This plate ties together the four arm roots of a small quadcopter and carries its electronics. Measured from the plate's centre, the arms run out at 45, 135, 225 and 315 degrees; each offers M2.5 threads 55 mm out and 11.5 mm to either side, and 34 mm out and 7.5 mm to either side. Signal leads come up through an 18 x 8 mm slot in each arm, long way outward, centred 47 mm out. On top go a 52 mm square foam pad at the centre and two 30 x 15 mm pads centred 40 mm to the left and right, long side fore and aft. At full thrust each arm pushes inward with 42 N. We need 10,000 a year, light and cheap.

The load is small: between an arm's outer screws, 23 mm apart, the lead slot leaves 15 mm of 1.6 mm sheet, and 42 N over that is under 2 MPa. Glass-fibre laminate is stiff at that thickness, and a circuit-board line drills and routs it without a tool of its own.

The plate is 105 mm across, with corners cut square to the arms. That leaves about 4 mm of laminate outside the outer screw holes. The holes are 2.9 mm, which gives M2.5 screws some play over sixteen positions. Four 18 x 8 mm slots continue those in the arms.

The sides curve in to 47.5 mm from the centre. At the left and right they can't go further, because the outer edges of the side pads lie exactly there. Two 24 x 12 mm windows save weight; the centre pad covers most of each and still rests on most of its own area. There are also two 28 x 6 mm slots, fore and aft. All inside corners are round, for the router.

The part in FreeCAD (millimetres):

```python
"""Top plate."""

import math

import FreeCAD as App
import Part
from FreeCAD import Vector

PLATE = 1.6
ARM_ANGLES = (45, 135, 225, 315)
POST_AT, POST_Y, TONGUE_AT, TONGUE_Y = 55, 11.5, 34, 7.5
FRAME_HOLE = 2.9
WIRE_SLOT_AT, WIRE_SLOT = 47, (18, 8)
TOP_HALF, TOP_CORNER, TOP_WAIST = 53, 32.5, 47.5
POSTS = [(POST_AT, s * POST_Y) for s in (1, -1)]
TOP_SCREWS = POSTS + [(TONGUE_AT, s * TONGUE_Y) for s in (1, -1)]
Z = Vector(0, 0, 1)


def on_arms(points):
    """Places on all four arms, from points along and across one."""
    return [
        (x * math.cos(a) - y * math.sin(a), x * math.sin(a) + y * math.cos(a))
        for a in map(math.radians, ARM_ANGLES)
        for x, y in points
    ]


def line(a, b):
    """Straight edge in the XY plane."""
    return Part.LineSegment(Vector(*a), Vector(*b)).toShape()


def arc(a, b, c):
    """Arc edge in the XY plane, from a through b to c."""
    return Part.Arc(Vector(*a), Vector(*b), Vector(*c)).toShape()


def prism(edges):
    """Plate-thick solid on a closed outline."""
    return Part.Face(Part.Wire(edges)).extrude(Vector(0, 0, PLATE))


def round_corners(solid, radius):
    """Fillet the upright edges."""
    upright = [e for e in solid.Edges if e.BoundBox.ZLength > PLATE / 2]
    return solid.makeFillet(radius, upright)


def slot(length, width):
    """Round-ended slot along X, centred on the origin."""
    r = width / 2
    x = length / 2 - r
    return prism([
        line((-x, -r), (x, -r)),
        arc((x, -r), (x + r, 0), (x, r)),
        line((x, r), (-x, r)),
        arc((-x, r), (-x - r, 0), (-x, -r)),
    ])


outline = [
    arc((TOP_HALF, -TOP_CORNER), (TOP_WAIST, 0), (TOP_HALF, TOP_CORNER)),
    line((TOP_HALF, TOP_CORNER), (TOP_CORNER, TOP_HALF)),
    arc((TOP_CORNER, TOP_HALF), (0, TOP_WAIST), (-TOP_CORNER, TOP_HALF)),
    line((-TOP_CORNER, TOP_HALF), (-TOP_HALF, TOP_CORNER)),
    arc((-TOP_HALF, TOP_CORNER), (-TOP_WAIST, 0), (-TOP_HALF, -TOP_CORNER)),
    line((-TOP_HALF, -TOP_CORNER), (-TOP_CORNER, -TOP_HALF)),
    arc((-TOP_CORNER, -TOP_HALF), (0, -TOP_WAIST), (TOP_CORNER, -TOP_HALF)),
    line((TOP_CORNER, -TOP_HALF), (TOP_HALF, -TOP_CORNER)),
]
plate = round_corners(prism(outline), 3)

# lightening windows
windows = [
    round_corners(Part.makeBox(24, 12, PLATE, Vector(-12, y - 6, 0)), 4)
    for y in (-22, 22)
]

wire_slots = [
    slot(*WIRE_SLOT).translated(Vector(WIRE_SLOT_AT, 0, 0)).rotated(Vector(), Z, a)
    for a in ARM_ANGLES
]
side_slots = [
    slot(28, 6).rotated(Vector(), Z, 90).translated(Vector(x, 0, 0))
    for x in (-39, 39)
]
screw_holes = [
    Part.makeCylinder(FRAME_HOLE / 2, PLATE, Vector(x, y, 0))
    for x, y in on_arms(TOP_SCREWS)
]

result = plate.cut(wire_slots + side_slots + windows + screw_holes)
Part.show(result)
```
